- Carries the 230 V control terminals on a circuit breaker's fixed cradle. At least 40 wires of 0.5 mm² come from above and part by themselves when the breaker is withdrawn.
- Datum in mm: x from the middle, y back from the breaker's front, z from the floor.
- The breaker's plug has 47 blades at pitch 5, from x −115 to 115. They start alternately at y 60 and 70, with their tops at z 376.8. The plug's front lip reaches z 388.
- Each contact is a plate 8.6 × 10.5 × 0.61 with an M3 screw, a 7 × 7 wire clamp and a tail down to its blade.
- Two guide pins, Ø6.5, enter from the front at x ±129.5, z 398.
- Support: steel beam, face at y 80, behind a 1.5 insulating sheet with an 8.2 square post for each contact's nut; M5 at x ±129.5, z 414.
- The cradle is 329 wide inside.
- The tails lift the block with up to 47 × 3.5 = 165 N.
- 2000 a year.

Forty-seven screws at 10 mm pitch would need 470 mm in one row, and the cradle has 329 mm. The block therefore has two tiers: 24 ways below and 23 above, shifted by half a pitch so that the tails meet blades 5 mm apart.

- **Steps:** the upper tier stands 15 mm higher and 10 mm further back, so a screwdriver reaches both from the front.
- **Wires:** the upper cells are open at the top. The lower ones have entries in their roofs, 5.3 × 3.1 mm at the narrowest, in front of the upper tier.
- **Cells:** 7.6 mm wide, with 2.4 mm walls between live screws. A 7 mm square clamp can't turn in them.
- **Contact seats:** 0.08 mm under the plates, which are pressed in from behind.
- **Ends:** 5.7 mm holes take the M5 screws. Sockets of 7.1 mm guide the plug's pins.

Injection moulding forms all these pockets at once; one slide makes the roof entries. PBT with 30 % glass is stiff, and its V0 grade resists fire.

CAD program (CadQuery, mm):

```python
"""Terminal block."""

import math
import cadquery as cq


def polar(radius, angle, centre=(0, 0)):
    return centre[0] + radius * math.cos(math.radians(angle)), centre[1] + radius * math.sin(math.radians(angle))


DRAFT = 0.5
SHUT_OFF = 3
WALL = 2.5
PINCH = 0.08  # moulded seats are so much smaller than their contacts
SIDES = (-1, 1)
BEAM_LOW = 383
WAY_PITCH = 10
UPPER_WAYS = [WAY_PITCH * (k - 11) for k in range(23)]
LOWER_WAYS = [WAY_PITCH * (k - 11.5) for k in range(24)]
UPPER_TIER, LOWER_TIER = (72, 417), (62, 402)
CONTACT_PLATE = (8.6, 10.5)
TIERS = {"Lower control contact": (LOWER_WAYS, LOWER_TIER), "Upper control contact": (UPPER_WAYS, UPPER_TIER)}
BLOCK_HALF, BLOCK_BACK, BLOCK_TOP = 137, 78.5, 428
TIER_HALF, TIER_SPANS, CELL_WIDE, CELL_DEEP, SOCKET_FRONT = 121, ((388, 409.5), (400, BLOCK_TOP)), 7.6, 6, 66
BLOCK_SCREWS = [(s * 129.5, 414) for s in SIDES]
PLUG_PINS = [(s * 129.5, 398) for s in SIDES]


def facing(y):
    """A workplane in (x, z) at the given y; its normal points to -y."""
    return cq.Workplane("XZ", origin=(0, y, 0))


def side_rects(y, *spans):
    """Rectangles from x0 to x1 and z0 to z1, drawn at both ends of the block."""
    flat = facing(y)
    for x0, x1, z0, z1 in spans:
        flat = flat.pushPoints([(s * (x0 + x1) / 2, (z0 + z1) / 2) for s in SIDES]).rect(x1 - x0, z1 - z0)
    return flat


def block_body():
    (upper_y, _), (lower_y, _) = UPPER_TIER, LOWER_TIER
    heel = (BLOCK_BACK, TIER_SPANS[0][0])
    lower, upper = [
        facing(BLOCK_BACK)
        .moveTo(0, (low + high) / 2)
        .rect(2 * TIER_HALF, high - low)
        .extrude(BLOCK_BACK - (y - CELL_DEEP), taper=DRAFT)
        for y, (low, high) in zip((lower_y, upper_y), TIER_SPANS)
    ]
    # the mould's halves shut on this underside
    shut_off = (
        cq.Workplane("YZ")
        .polyline([heel, polar(30, 180 - SHUT_OFF, heel), polar(30, 190, heel)])
        .close()
        .extrude(TIER_HALF, both=True)
    )
    end = cq.Sketch().rect(BLOCK_HALF - 119.8, BLOCK_TOP - BEAM_LOW).vertices().fillet(1)
    ends = (
        facing(BLOCK_BACK)
        .pushPoints([(s * (119.8 + BLOCK_HALF) / 2, (BEAM_LOW + BLOCK_TOP) / 2) for s in SIDES])
        .placeSketch(end)
        .extrude(BLOCK_BACK - upper_y, taper=DRAFT)
    )
    socket = cq.Sketch().rect(136.5 - 122.5, 406 - (BEAM_LOW + 0.5)).vertices().fillet(1)
    sockets = (
        facing(upper_y)
        .pushPoints([(s * (122.5 + 136.5) / 2, (BEAM_LOW + 0.5 + 406) / 2) for s in SIDES])
        .placeSketch(socket)
        .extrude(upper_y - SOCKET_FRONT, taper=DRAFT)
    )
    return lower.cut(shut_off).union(ends).union(sockets).union(upper)


def wire_entries():
    """The wires come down to the lower tier through the roofs of its cells."""
    return (
        cq.Workplane("XY", origin=(0, 0, UPPER_TIER[1]))
        .pushPoints([(x, LOWER_TIER[0] - 2) for x in LOWER_WAYS])
        .rect(6, 3.8)
        .extrude(LOWER_TIER[1] + 4 - UPPER_TIER[1], taper=2)
    )


(upper_y, upper_z), (lower_y, lower_z) = UPPER_TIER, LOWER_TIER
upper_cells = (
    facing(upper_y - CELL_DEEP)
    .pushPoints([(x, upper_z + 4.5) for x in UPPER_WAYS])
    .rect(CELL_WIDE, 18)
    .extrude(-CELL_DEEP, taper=DRAFT)
)
lower_cells = (
    facing(lower_y - CELL_DEEP)
    .pushPoints([(x, lower_z) for x in LOWER_WAYS])
    .rect(CELL_WIDE, 9.5)
    .extrude(-CELL_DEEP, taper=DRAFT)
)
recess = (
    facing(BLOCK_BACK)
    .moveTo(0, (380 + 408.5) / 2)
    .rect(2 * 119.5, 408.5 - 380)
    .extrude(BLOCK_BACK - upper_y, taper=DRAFT)
)
block = block_body().cut(wire_entries()).cut(upper_cells).cut(lower_cells).cut(recess)

for row, (y, z) in TIERS.values():  # seats of the contacts
    wide, high = CONTACT_PLATE
    centres = [(x, z) for x in row]
    seats = facing(y + 2).pushPoints(centres).rect(wide - PINCH, high - PINCH).extrude(2)
    leads = (
        facing(BLOCK_BACK)
        .pushPoints(centres)
        .rect(wide + 0.35, high + 0.35)
        .extrude(BLOCK_BACK - (y + 2), taper=DRAFT)
    )
    slots = (
        facing(BLOCK_BACK)
        .pushPoints([(x, z - 7) for x in row])
        .rect(3, 14)
        .extrude(BLOCK_BACK - y, taper=DRAFT)
    )
    block = block.cut(seats).cut(leads).cut(slots)

# coring
coring = (
    facing(upper_y)
    .pushPoints([(x, 392.9) for x in UPPER_WAYS])
    .rect(3.9, 4.4)
    .pushPoints([(x, 391.5) for x in LOWER_WAYS])
    .rect(2.5, 7)
    .extrude(upper_y - (lower_y - 3.5), taper=DRAFT)
)
top_coring = (
    facing(BLOCK_BACK)
    .pushPoints([(x, 425.1) for x in UPPER_WAYS])
    .rect(8, 2.4)
    .extrude(BLOCK_BACK - (upper_y + WALL), taper=1)
)
block = (
    block.cut(coring)
    .cut(top_coring)
    .cut(
        side_rects(BLOCK_BACK, (121, 134.5, 404, 408.5), (121, 134.5, 419.5, 425.5))
        .extrude(BLOCK_BACK - (upper_y + WALL), taper=1)
    )
    .cut(
        side_rects(BLOCK_BACK, (121, 124.3, 394.5, 402.5), (121, 124.3, 410, 418))
        .extrude(BLOCK_BACK - (upper_y + WALL), taper=1)
    )
    .cut(
        side_rects(BLOCK_BACK, (124.3, 126.2, 385.5, 393), (132.8, 134.7, 385.5, 393))
        .extrude(BLOCK_BACK - (SOCKET_FRONT + WALL), taper=DRAFT)
    )
    .cut(
        side_rects(BLOCK_BACK, (115.9, 119.2, 410.5, 426.3))
        .extrude(BLOCK_BACK - (SOCKET_FRONT + WALL), taper=1)
    )
)

holes = (
    facing(SOCKET_FRONT)
    .pushPoints(PLUG_PINS)
    .circle(7.1 / 2)
    .pushPoints([(x, 388) for x, _ in PLUG_PINS])
    .circle(4 / 2)
    .pushPoints(BLOCK_SCREWS)
    .circle(5.7 / 2)
    .extrude(SOCKET_FRONT - BLOCK_BACK, taper=DRAFT)
)

result = block.cut(holes)
```
